On the side of a robot's electronics box a small cover protects a battery that is changed every few years. Design the seal between them, to IP54. The box's wall is a painted casting, flat but not machined. The cover's milled rim is a long oval, 208 x 108 mm outside, about 6 mm wide along the straight sides and wider at the ends. Only two M6 screws pull it down, on the long centre line, 88 mm either side of the middle. The battery's lead passes through the wall 58 mm from the middle on that line, in a grommet with a 22 mm head. Four hundred a year are needed.

One face is rough, and two screws 176 mm apart must close the whole rim. A firm rubber would seal at the ends and gape in the middle. Closed-cell foam gives way under little force, follows the cast skin and soaks up no water.

I take it 4 mm thick and want the screws to press it to about 2.6 mm, so there is travel left for the wall's unevenness. Foam alone would not stop them there: at that thickness it pushes back with well under 1 kN, while a single M6 pulls with several, and crushed foam has no travel left. So each screw passes through a steel sleeve 12 mm outside, 6.6 mm inside and 2.6 mm long, on which the cover comes to rest.

The outside follows the cover, 208 x 108 mm. The opening is 154 x 94 mm, which leaves 7 mm along the sides, slightly more than the cover's rim, so a small shift at assembly does not uncover the joint. At the ends the band is 27 mm wide and holds the two 12 mm holes for the sleeves, with 5 mm of foam between hole and opening. The grommet lies well inside.

It is laser-cut from sheet in one piece. The sleeves are turned from bar, two to each gasket.

CAD program (CadQuery, mm):

```python
"""Battery gasket."""

import cadquery as cq

BATTERY_COVER = (50, 54)  # end circles: distance from the middle, radius
BATTERY_ROOM = (30, 48)
FOAM = 4
BATTERY_SLEEVE = 12  # steel, round each screw; the cover comes to rest on it before the foam is crushed
BATTERY_SCREWS = [(-88, 0), (88, 0)]


def belt(x, r):
    """The outline that a belt takes round two circles of radius r, at -x and x."""
    return cq.Workplane("XY").slot2D(2 * (x + r), 2 * r)


room_x, room_r = BATTERY_ROOM

gasket = (
    belt(*BATTERY_COVER)
    .extrude(FOAM)
    .cut(belt(room_x, room_r - 1).extrude(FOAM))
    .cut(cq.Workplane("XY").pushPoints(BATTERY_SCREWS).circle(BATTERY_SLEEVE / 2).extrude(FOAM))
)

result = gasket
```
